- Keeps coolant mist out of a robot's elbow, at the joint between the casting and its removable rear cover. IP65 is required.
- Datum: the centre of the cover, 100 x 102 mm with 18 mm corners, in 3 mm aluminium sheet.
- The opening behind it is 76 x 79 mm with 8 mm corners. A motor is taken out through it, so nothing may stand in its way.
- Eight M4 screws pass through, at ±26, ±45.5 mm and at ±44, ±23 mm.
- The casting's face is milled flat and has no groove.
- Traces of oil and grease on both sides.
- The cover comes off for service and goes back on.
- 600 a year.

With two flat faces and no groove, a flat gasket is the simplest seal. NBR resists the oil and grease, and a steel-rule die cuts the outline, window and holes in one stroke.

The sheet is 1 mm thick and is squeezed to about 0.85 mm. The screws are at most 52 mm apart, so the 3 mm cover can hold it down between them without thicker, softer rubber.

The window is the same as the opening, 76 x 79 mm, and leaves the motor's way free. The outline is 102 x 104 mm, 1 mm larger than the cover on every side.

The 4.5 mm screw holes lie within the sealing band. At its narrowest the rubber between a hole and the window is 3.75 mm wide, and outside the holes at least 4.25 mm remains.

The model, in CadQuery:

```python
"""Elbow gasket."""

import cadquery as cq


def corners_of(width, height, u=0, v=0):
    return [(u + a * width / 2, v + b * height / 2) for a, b in ((1, 1), (-1, 1), (-1, -1), (1, -1))]


GASKET = 1

# width, height, corner radius
ELBOW_COVER = (100, 102, 18)
ELBOW_MOUTH = (76, 79, 8)
ELBOW_COVER_BOLTS = [*corners_of(52, 91), *corners_of(88, 46)]


def plate(width, height, radius, thick):
    """A flat piece with rounded corners."""
    return cq.Workplane("XY").rect(width, height).extrude(thick).edges("|Z").fillet(radius)


M4_HOLE = 4.5

width, height, radius = ELBOW_COVER
bolt_holes = cq.Workplane("XY").pushPoints(ELBOW_COVER_BOLTS).circle(M4_HOLE / 2).extrude(GASKET)

result = (
    plate(width + 2, height + 2, radius + 1, GASKET)
    .cut(plate(*ELBOW_MOUTH, GASKET))
    .cut(bolt_holes)
)
```
